Four of these go into each drone kit, two flying and two spare, so 400,000 are needed a year. The propeller turns anticlockwise, seen from above, and lifts 0.33 N at 15,000 rpm and 0.56 N at 19,700 rpm. Its seat, the datum, is the flat top of a motor, from which a 1.5 mm shaft rises 3.5 mm; two M1.4 × 3 screws with 2.2 mm heads enter threads 2.1 mm deep, 6.4 mm apart across the shaft. It runs in a duct whose radius is 33.8 mm or more, under a guard whose bars are 8.4 mm above the seat at radius 23. Blades will now and then strike grass and furniture.

At hover, the air passes the disc at about √(0.33 / (2 × 1.2 × 0.0031)) = 6.7 m/s. A pitch of 48 mm at 250 turns a second advances 12 m/s, which leaves the blades an angle to lift with. So three blades, 13.5 mm wide at their broadest, have 44 to 48 mm of pitch between 17 and 28 mm radius.

PA6, injection moulded, bends at a strike where a brittle plastic would chip, and fills the 0.4 mm trailing edge.

At 31.5 mm radius, the tips clear the duct by at least 2.3 mm. The pitch eases toward the tip, which keeps the outer blade low under the guard. The 10.4 mm hub is centred by the shaft in a 1.55 mm bore. Its screw heads sit 1.5 mm above the seat, so 1.5 mm of each screw enters the motor.

The model, in FreeCAD:

```python
"""Propeller A."""

import math

import FreeCAD as App
import Part
from FreeCAD import Vector

DRAFT = 1.0
SHAFT_D = 1.5
PROP_R, HUB_D, HUB_H, PROP_PCD, PROP_GRIP = 31.5, 10.4, 5, 6.4, 1.5
BLADE = [(3, 2.6, 4, -2.8, 0.9), (7, 4, 4.6, -4.4, 0.7), (12, 5.8, 5.6, -6, 0.6), (17, 6.4, 5.8, -6.1, 0.6), (23, 6.2, 4.5, -5.5, 0.6), (28, 5.5, 3.2, -4.6, 0.6),
         (32, 4.6, 2.2, -3.7, 0.6)]  # the pitch eases off toward the tip, which runs inside the duct, clear of the guard
AEROFOIL = [(0, -0.12), (0, 0.12), (0.03, 0.38, "arc"), (0.1, 0.58), (0.45, 0.72, "arc"), (1, 0.2), (1, -0.2), (0.06, -0.3)]


def lean(height, draft=DRAFT):
    return abs(height) * math.tan(math.radians(draft))


def outline(points, height, r):
    """A prism on the XY plane with its upright edges rounded."""
    corners = [Vector(x, y, 0) for x, y in points]
    prism = Part.Face(Part.makePolygon(corners + corners[:1])).extrude(Vector(0, 0, height))
    return prism.makeFillet(r, [e for e in prism.Edges if e.BoundBox.ZLength > height / 2])


def post(x, y, z0, z1, d, draft=DRAFT):
    """A boss or core pin that has its diameter at z0 and narrows toward z1."""
    base, axis = Vector(x, y, z0), Vector(0, 0, math.copysign(1, z1 - z0))
    if not draft:
        return Part.makeCylinder(d / 2, abs(z1 - z0), base, axis)
    return Part.makeCone(d / 2, d / 2 - lean(z1 - z0, draft), abs(z1 - z0), base, axis)


def contour(points, x):
    """A closed wire on the YZ plane at x; a point with a third value is the middle of an arc."""
    at, edges, k = [Vector(x, p[0], p[1]) for p in points + points[:1]], [], 0
    while k < len(points):
        arc = k + 1 < len(points) and len(points[k + 1]) == 3
        curve = Part.Arc(*at[k:k + 3]) if arc else Part.LineSegment(*at[k:k + 2])
        edges.append(curve.toShape())
        k += 1 + arc
    return Part.Wire(edges)


def blade_section(r, lead_y, lead_z, trail_y, trail_z):
    """The aerofoil at one radius: a round nose, and a back that falls to a thin trailing edge."""
    points = [(lead_y + (trail_y - lead_y) * share, lead_z + (trail_z - lead_z) * share + height, *arc) for share, height, *arc in AEROFOIL]
    return contour(points, r)


def make_propeller_a():
    """Three blades, turning anticlockwise from above."""
    # solid, not ruled, not closed, highest degree 8
    blade = Part.makeLoft([blade_section(*row) for row in BLADE], True, False, False, 8)
    blade = blade.common(outline([(0, -11.4), (PROP_R - 9, -9), (PROP_R - 0.1, -3.4), (PROP_R - 0.1, 4),
        (PROP_R - 9, 10.4), (0, 11.4)], 2 * HUB_H, 2.5))
    blades = [blade.rotated(Vector(0, 0, 0), Vector(0, 0, 1), angle) for angle in (0, 120, 240)]
    propeller = post(0, 0, 0, HUB_H, HUB_D, 0.6).multiFuse(blades).removeSplitter()
    propeller = propeller.cut(post(0, 0, 0, HUB_H, SHAFT_D + 0.05, 0))
    for y in (PROP_PCD / 2, -PROP_PCD / 2):
        for pin in (post(0, y, 0, HUB_H, 1.5, 0), post(0, y, HUB_H, PROP_GRIP, 2.36, 0.5), post(y * 0.94, 0, 0, HUB_H - 1.2, 2.3)):
            propeller = propeller.cut(pin)
    return propeller.removeSplitter()


result = make_propeller_a()
Part.show(result)
```
